A servo motor's shaft carries the rotor, brake hub and encoder, turns at 4,500 rpm, delivers 44 Nm and bears 1,500 N across, 29 mm ahead of the mounting face. Counted rearward from that face, it has a 32 k6 end from -58 to 0; a 35 mm lip seal at 5 to 12; bearings of 35 mm bore at 15 to 32, with a 0.5 mm shim on each side, and 25 mm bore at 231 to 246, each kept by a circlip; a brake hub of 36 mm bore at 32.5 to 68.5 with a 10 by 8 by 22 key; and a rotor pack of 40 mm bore at 94 to 176 with a 6 by 6 by 70 key. The encoder sits on a 1:10 taper, 12 mm across at 258 and 11 mm long, with an M4 screw; 3,000 shafts are made a year.

The seats fix most diameters, so the work lies in their order. A 46 mm collar between hub and rotor is the largest step. Diameters fall away from it both ways, so the hub slides on from the front and the rotor pack from the rear, each against a shoulder.

The highest nominal bending stress is at the brake keyway, where 73 Nm acts on 31 mm of remaining depth: about 25 MPa. The front circlip groove is the weaker spot: 65 Nm on its 33 mm gives only 18.5 MPa, but its sharp corners can raise that fivefold, to about 93 MPa. Plain C45 carries that too, as it endures some 200 MPa of rotating bending. It can also be hardened under the seal lip, which would otherwise wear a track.

The shaft is turned from both ends and its keyways are milled. The bearing seats, seal track and encoder taper are ground between the same centres to limit run-out; the spiral marks of turning would also pump oil past the seal lip. The rotor seat is 40.05 mm for a press fit and the hub seat 36.06 mm for a shrink fit. An M12 centre thread in the drive end helps to draw couplings on.

The part in CadQuery (millimetres):

```python
"""Shaft."""

from math import radians, tan
import cadquery as cq

PLAY = 0.03
HUB_FIT = 0.06
PRESS_FIT = 0.05
K_FIT = 0.01
LEAD_IN = 0.5
PITCH = {2.5: 0.45, 3: 0.5, 4: 0.7, 6: 1, 12: 1.75}
SHEET_T = 0.5
SHEETS = 140
STACK_AT = 100
STACK_L = SHEETS * SHEET_T
CORE_SEAT_D = 40
CORE_KEY_W = 6
CORE_KEY_DEPTH = 3.5
BALANCE_T = 6
FRONT_BEARING, FRONT_BEARING_AT = (35, 72, 17), 15
REAR_BEARING, REAR_BEARING_AT = (25, 52, 15), 231
FRONT_CLIP, REAR_CLIP = (33, 1.5), (23.9, 1.2)  # groove diameter, thickness
BRAKE_L = 24
BRAKE_PILOT_H = 2
BRAKE_GAP, ARMATURE_T, MEMBRANE_T, BRAKE_HUB_T = 0.25, 5, 0.5, 4.75
SHIM_AT = FRONT_BEARING_AT + FRONT_BEARING[2]
SHIM_T = 0.5
FRONT_CLIP_AT = FRONT_BEARING_AT - SHIM_T - FRONT_CLIP[1]
BRAKE_AT, BRAKE_HUB_AT = SHIM_AT + BRAKE_PILOT_H, SHIM_AT + SHIM_T
ARMATURE_AT = BRAKE_AT + BRAKE_L + BRAKE_GAP
KEY_W, KEY_H, KEY_L, KEY_DEPTH, KEY_AT = 10, 8, 22, 5, 50
SHAFT_END_D, SHAFT_END_L = 32, 58
CENTRE_THREAD, CENTRE_DEPTH = 12, 28
HUB_SEAT_D, COLLAR_D, BARREL_D, STUB_D = 36, 46, 33, 20
COLLAR_AT = ARMATURE_AT + ARMATURE_T + MEMBRANE_T + BRAKE_HUB_T
CORE_SEAT_AT, CORE_SEAT_END = STACK_AT - BALANCE_T, STACK_AT + STACK_L + BALANCE_T + 1
TAPER_AT, TAPER_D, TAPER_L, TAPER, TAPER_THREAD = 258, 12, 11, 0.1, 11


def slope(angle):
    return tan(radians(angle))


def revolved(points):
    """A half section through corners (radius, z), revolved about the shaft's axis."""
    return cq.Workplane("XZ").polyline(points).close().revolve(360, (0, 0, 0), (0, 1, 0))


def ring(inner_d, outer_d, start, end):
    return revolved([(inner_d / 2, start), (outer_d / 2, start), (outer_d / 2, end), (inner_d / 2, end)])


def drill_depth(size, thread):
    return thread + 2 * PITCH[size]


def tapped_hole(z, way, size, thread):
    """A blind tapped hole on the axis, from z upwards (way 1) or downwards (way -1)."""
    face = cq.Workplane("XY", origin=(0, 0, z))
    core = face.circle((size - PITCH[size]) / 2).extrude(way * drill_depth(size, thread))
    return face.circle(size / 2).extrude(way * thread).union(core)


SEAT_D = FRONT_BEARING[0] + K_FIT
TAIL_D = REAR_BEARING[0] + K_FIT
SEAL_TRACK_D = FRONT_BEARING[0] - PLAY
REAR_CLIP_AT = REAR_BEARING_AT + REAR_BEARING[2]
SHAFT_END = TAPER_AT + TAPER_L
TAPER_END_D = TAPER_D - TAPER * TAPER_L
SHAFT_STEPS = [
    (SHAFT_END_D + K_FIT, -SHAFT_END_L, 0), (SEAL_TRACK_D, 0, FRONT_BEARING_AT - 1), (SEAT_D, FRONT_BEARING_AT - 1, BRAKE_HUB_AT + LEAD_IN),
    (HUB_SEAT_D + HUB_FIT, BRAKE_HUB_AT + LEAD_IN, COLLAR_AT), (COLLAR_D, COLLAR_AT, CORE_SEAT_AT),
    (CORE_SEAT_D + PRESS_FIT, CORE_SEAT_AT, CORE_SEAT_END), (BARREL_D, CORE_SEAT_END, REAR_BEARING_AT),
    (TAIL_D, REAR_BEARING_AT, REAR_CLIP_AT + 3.5), (STUB_D, REAR_CLIP_AT + 3.5, TAPER_AT - 1)]
SHAFT_GROOVES = [(FRONT_CLIP[0], FRONT_CLIP_AT, FRONT_CLIP_AT + FRONT_CLIP[1] + 0.1),
                 (REAR_CLIP[0], REAR_CLIP_AT, REAR_CLIP_AT + REAR_CLIP[1] + 0.1)]
TAPER_LINE = [(TAPER_D / 2 + TAPER / 2, TAPER_AT - 1), (TAPER_END_D / 2, SHAFT_END)]
CORE_KEY_AT, CORE_KEY_FLOOR = STACK_AT + STACK_L / 2, CORE_SEAT_D / 2 - CORE_KEY_DEPTH
CENTRE_SINK_D, TAPER_SINK_D = 16, 6


def shaft_profile():
    """Corners (radius, z) from the drive end to the encoder's taper, with a lead-in where each seat but the front bearing's begins."""
    corners = []
    for d, start, end in SHAFT_STEPS:
        r, lead = d / 2, 1 if start <= 0 else LEAD_IN
        front = [(r - lead, start), (r, start + lead)] if d != SEAT_D and start <= COLLAR_AT else [(r, start)]
        if corners and len(front) == 2 and r - lead < corners[-1][0] + 0.1:
            front = front[1:]
        rear = [(r, end - LEAD_IN), (r - LEAD_IN, end)] if start >= COLLAR_AT else [(r, end)]
        corners += front + rear
    return corners + TAPER_LINE


shaft = revolved([(0, -SHAFT_END_L), *shaft_profile(), (0, SHAFT_END)])
for d, start, end in SHAFT_GROOVES:
    shaft = shaft.cut(ring(d, COLLAR_D, start, end))

# Centre hole, and the thread for the encoder's screw
shaft = shaft.cut(tapped_hole(-SHAFT_END_L, 1, CENTRE_THREAD, CENTRE_DEPTH))
shaft = shaft.cut(tapped_hole(SHAFT_END, -1, 4, TAPER_THREAD))
for z, way, d in ((-SHAFT_END_L, 1, CENTRE_SINK_D), (SHAFT_END, -1, TAPER_SINK_D)):
    shaft = shaft.cut(revolved([(0, z), (d / 2, z), (0, z + way * d / 2 / slope(30))]))

# Keyways to DIN 6885 for the brake and the rotor sheets
for floor, at, length, width in ((HUB_SEAT_D / 2 - KEY_DEPTH, KEY_AT, KEY_L, KEY_W),
                                 (CORE_KEY_FLOOR, CORE_KEY_AT, STACK_L, CORE_KEY_W)):
    shaft = shaft.cut(cq.Workplane("YZ", origin=(floor, 0, at)).slot2D(length, width, 90).extrude(KEY_H))

result = shaft
```
